A 30 kV lead, 4 mm in diameter over its insulation, has to rise from an electrics bay into a chamber with solvent vapour at up to 50 °C, and this part carries it through the earthed deck. Taking the liner's top as zero, the liner reaches down to -4 mm with a 24 mm hole, and the aluminium deck from -4 to -10 mm with an M20 x 1.5 thread; the part must cover the liner's hole and keep a surface path of at least 60 mm from the deck to the lead where it leaves at the top. The lead pulls only lightly, and 50 parts a year are wanted.

PTFE insulates well, sheds moisture and isn't touched by the solvents. It turns easily from bar, so a collar with grooves costs only lathe time.

The lead fills a 4 mm bore. An M20 thread reaches down to -12 mm and engages the deck's full 6 mm. A relief of 17.6 mm diameter under the collar lets the collar seat on the liner.

The collar is 30 mm across, which covers the 24 mm hole, and 27 mm high. A plain one would give a surface path of about 46 mm, by way of the liner's hole. Two grooves, each 4 mm wide and 5 mm deep, add 10 mm apiece and bring it to about 66 mm, or 2.2 mm per kilovolt. Below the deck it is only about 9 mm, so there the lead's own insulation must hold the voltage. Between bore and relief there is still 6.8 mm of solid PTFE.

The part in build123d (millimetres):

```python
"""Lead bush. Carries the high-voltage lead through the deck; the grooves lengthen the creepage path. M20 x 1.5."""

from build123d import *

CUT = Mode.SUBTRACT
BUSH_D = 30
BUSH_H = 27
BUSH_THREAD = 20
BUSH_SPIGOT = 12
BUSH_BORE = 4
BUSH_GROOVES, BUSH_GROOVE_W, BUSH_GROOVE_D, BUSH_RELIEF = (7, 16), 4, 20, (17.6, 3)


def half_section(points):
    """A sketch to revolve about z, from (radius, z) corners."""
    with BuildSketch(Plane.XZ) as section:
        Polygon(*points, align=None)
    return section.sketch


bore, r, thread = BUSH_BORE / 2, BUSH_D / 2, BUSH_THREAD / 2
with BuildPart() as bush:
    revolve(half_section([(bore, -BUSH_SPIGOT), (thread - 1, -BUSH_SPIGOT), (thread, 1 - BUSH_SPIGOT), (thread, -BUSH_RELIEF[1]), (BUSH_RELIEF[0] / 2, -BUSH_RELIEF[1]), (BUSH_RELIEF[0] / 2, 0), (r, 0), (r, BUSH_H - 2), (r - 2, BUSH_H), (bore, BUSH_H)]), Axis.Z)
    for z in BUSH_GROOVES:
        revolve(half_section([(BUSH_GROOVE_D / 2, z), (r, z), (r, z + BUSH_GROOVE_W), (BUSH_GROOVE_D / 2, z + BUSH_GROOVE_W)]), Axis.Z, mode=CUT)

result = bush.part
```
